At the front of a robot's forearm a shaft runs in two ball bearings, 30 × 47 × 9 each, side by side in a Ø47 bore. The bore is 27 mm deep, and its floor has a Ø40 opening for the shaft's Ø35 body. Between floor and bearings we need a shaft seal, 34 × 44 × 7, on the shaft's Ø34 land. It keeps the bevel gears' grease out of the forearm.

Shaft and bearings go in from the mouth, so the seal has to go in with them. At the motors' peak torque the shaft's gear, and that of a second shaft held inside it, push the bearings toward the floor with about 350 N together, and they need a firm stop there. Design the piece that holds the seal and gives that stop. Make 300 a year.

The two bearings fill 18 of the bore's 27 mm, so the ring is 9 mm long and becomes their shoulder. The seal's Ø44 doesn't fit the Ø47 bore by itself; the ring makes up the difference.

It is a cup. The outside is Ø46.96, a slide fit that retaining compound fixes. Inside, a Ø44 seat takes the seal against a 1.5 mm floor. The seal ends 0.5 mm below the rim, so the bearing touches only steel. The floor's hole is Ø40, the same as the opening behind it, and clears the shaft's Ø34 land by 3 mm.

The wall round the seal is only about 1.5 mm thick, but between the rim's 0.4 mm chamfer and the bearing's 0.3 mm corner it still has some 115 mm² to carry 350 N, about 3 MPa, which is little for steel. Such a thin wall wants a stiff metal that turns cleanly, so I choose C45, turned from tube.

The part in build123d (millimetres):

```python
"""Seal ring."""

import math
from typing import NamedTuple
from build123d import *

LEFT = (0, 1, 0)
FORE = (1, 0, 0)
PITCH = {3: 0.5, 4: 0.7, 5: 0.8, 6: 1, 8: 1.25, 10: 1.5, 12: 1.75, 16: 2, 20: 2.5}
SLIP = 0.04
DRILL_POINT = 140
TAP_RUNOUT = 3  # pitches drilled past a blind thread
REAM_RUNOUT, REAM_STOCK = 2, 0.2


class Holes(NamedTuple):
    """Like holes with their mouths at the points. seat: diameter and height of a counterbore or spot face over the mouth; fine: a fine thread's pitch; lead: the chamfer at the mouth."""
    at: list
    out: tuple
    d: float
    depth: float
    kind: str = "drill"
    blind: bool = False
    seat: tuple = None
    fine: float = None
    lead: float = 0

    @property
    def pitch(self):
        return self.fine or PITCH[self.d]


class Bore(NamedTuple):
    """A round cut, depth under and rise over the point. core: the diameter that is open before; lead: the chamfer at its mouth."""
    at: tuple
    out: tuple
    d: float
    depth: float
    core: float = 0
    rise: float = 0
    lead: float = 0


class Spigot(NamedTuple):
    """A round pilot with its end at the point, cut out of a boss of diameter raw."""
    at: tuple
    out: tuple
    d: float
    depth: float
    raw: float
    lead: float = 1


class Flat(NamedTuple):
    """A faced rectangle about the point, open on all sides, with rise of stock on it."""
    at: tuple
    out: tuple
    length: float
    width: float
    rise: float


def facing(at, out, turn=0):
    """The plane through a point whose z is out; its x is the frame's x, or its y where out lies along x."""
    x = Vector(LEFT if abs(out[0]) > 0.99 else FORE)
    x = (x - Vector(out) * x.dot(Vector(out))).rotate(Axis((0, 0, 0), out), turn)
    return Plane(origin=at, x_dir=x, z_dir=out)


BEARING_6906 = (30, 47, 9)
SHAFT_SEAL = (34, 44, 7)
SEAL_RING_L = 9
SEAL_RING = [(20, 0), ((BEARING_6906[1] - SLIP) / 2, 0, -0.5), ((BEARING_6906[1] - SLIP) / 2, SEAL_RING_L), (SHAFT_SEAL[1] / 2, SEAL_RING_L, -0.4), (SHAFT_SEAL[1] / 2, 1.5), (20, 1.5)]


def trace(points):
    """An outline as (start, end, centre, turn): a line, or an arc that turns left (1) or right (-1)."""
    bends = []
    for k, point in enumerate(points):
        before, here, after = (complex(*p[:2]) for p in (points[k - 1], point, points[(k + 1) % len(points)]))
        size = point[2] if len(point) > 2 else 0
        coming, going = (here - before) / abs(here - before), (after - here) / abs(after - here)
        angle = math.atan2((going / coming).imag, (going / coming).real)
        back = size * math.tan(abs(angle) / 2) if size > 0 else -size
        side = math.copysign(1, angle) if size > 0 else 0
        bends.append((here - coming * back, here + going * back, here - coming * back + coming * 1j * side * size, side))
    steps = []
    for bend, following in zip(bends, bends[1:] + bends[:1]):
        steps += [bend, (bend[1], following[0], 0j, 0)]
    return [(*((p.real, p.imag) for p in step[:3]), step[3]) for step in steps if abs(step[1] - step[0]) > 1e-6]


def outline(points, plane=Plane.XY):
    """The sketch of an outline on a plane."""
    edges = []
    for start, end, centre, side in trace(points):
        a, b, c = Vector(start), Vector(end), Vector(centre)
        edges.append(Edge.make_three_point_arc(a, c + ((a + b) / 2 - c).normalized() * (a - c).length, b) if side else Edge.make_line(a, b))
    return plane * Face(Wire(edges))


def turned(profile, plane=Plane.XY, mode=Mode.ADD):
    """A profile revolved about the plane's z."""
    revolve(outline(profile, Plane(plane.origin, plane.x_dir, -plane.y_dir)), Axis(plane.origin, plane.z_dir), mode=mode)


def ring(bore, outside, z0, z1, edge=0):
    """The profile of a ring or disc with chamfered edges."""
    inner = -edge if bore else 0
    return [(bore / 2, z0, inner), (outside / 2, z0, -edge), (outside / 2, z1, -edge), (bore / 2, z1, inner)]


def drill_size(holes):
    """The drill's diameter, and the depth to its shoulder."""
    if holes.kind == "tap":
        return holes.d - holes.pitch, holes.depth + holes.blind * TAP_RUNOUT * holes.pitch
    if holes.kind == "ream":
        return holes.d - REAM_STOCK, holes.depth + holes.blind * REAM_RUNOUT
    return holes.d, holes.depth


def point_length(d):
    return d / 2 / math.tan(math.radians(DRILL_POINT / 2))


def cut_profile(cut):
    """The room that a round cut leaves."""
    r = cut.d / 2
    if isinstance(cut, Spigot):
        return [(r, -cut.depth), (cut.raw / 2, -cut.depth), (cut.raw / 2, 0), (r - cut.lead, 0), (r, -cut.lead)]
    if isinstance(cut, Bore):
        mouth = [(r, -cut.lead), (r + cut.lead, 0)] if cut.lead else [(r, cut.rise)]
        return [(0, -cut.depth), (r, -cut.depth), *mouth, (0, mouth[-1][1])]
    d, depth = drill_size(cut)
    floor = [(0, -depth - point_length(d)), (d / 2, -depth)] if cut.blind else [(0, -depth), (r, -depth)]
    step = [(d / 2, -cut.depth), (r, -cut.depth)] if cut.blind and d < cut.d else []
    seat = [(cut.seat[0] / 2, 0), (cut.seat[0] / 2, cut.seat[1]), (0, cut.seat[1])] if cut.seat else [(0, 0)]
    return [*floor, *step, *[(r, -cut.lead)] * bool(cut.lead), (r + cut.lead, 0), *seat]


def machine(cuts):
    """Cuts flats, bores, pilots and holes."""
    for cut in cuts:
        if isinstance(cut, Flat):
            with Locations(facing(cut.at, cut.out)):
                Box(cut.length, cut.width, cut.rise, align=(Align.CENTER, Align.CENTER, Align.MIN), mode=Mode.SUBTRACT)
            continue
        room = Solid.revolve(outline(cut_profile(cut), Plane.XZ), 360, Axis.Z)
        with Locations(*[facing(at, cut.out) for at in (cut.at if isinstance(cut, Holes) else [cut.at])]):
            add(room, mode=Mode.SUBTRACT, clean=False)


def groove(d, z0, z1):
    turned(ring(d, d + 20, z0, z1), mode=Mode.SUBTRACT)


profile = SEAL_RING
cuts = ()
grooves = ()

with BuildPart() as piece:
    turned(profile)
    for sizes in grooves:
        groove(*sizes)
    machine(cuts)

result = piece.part
```
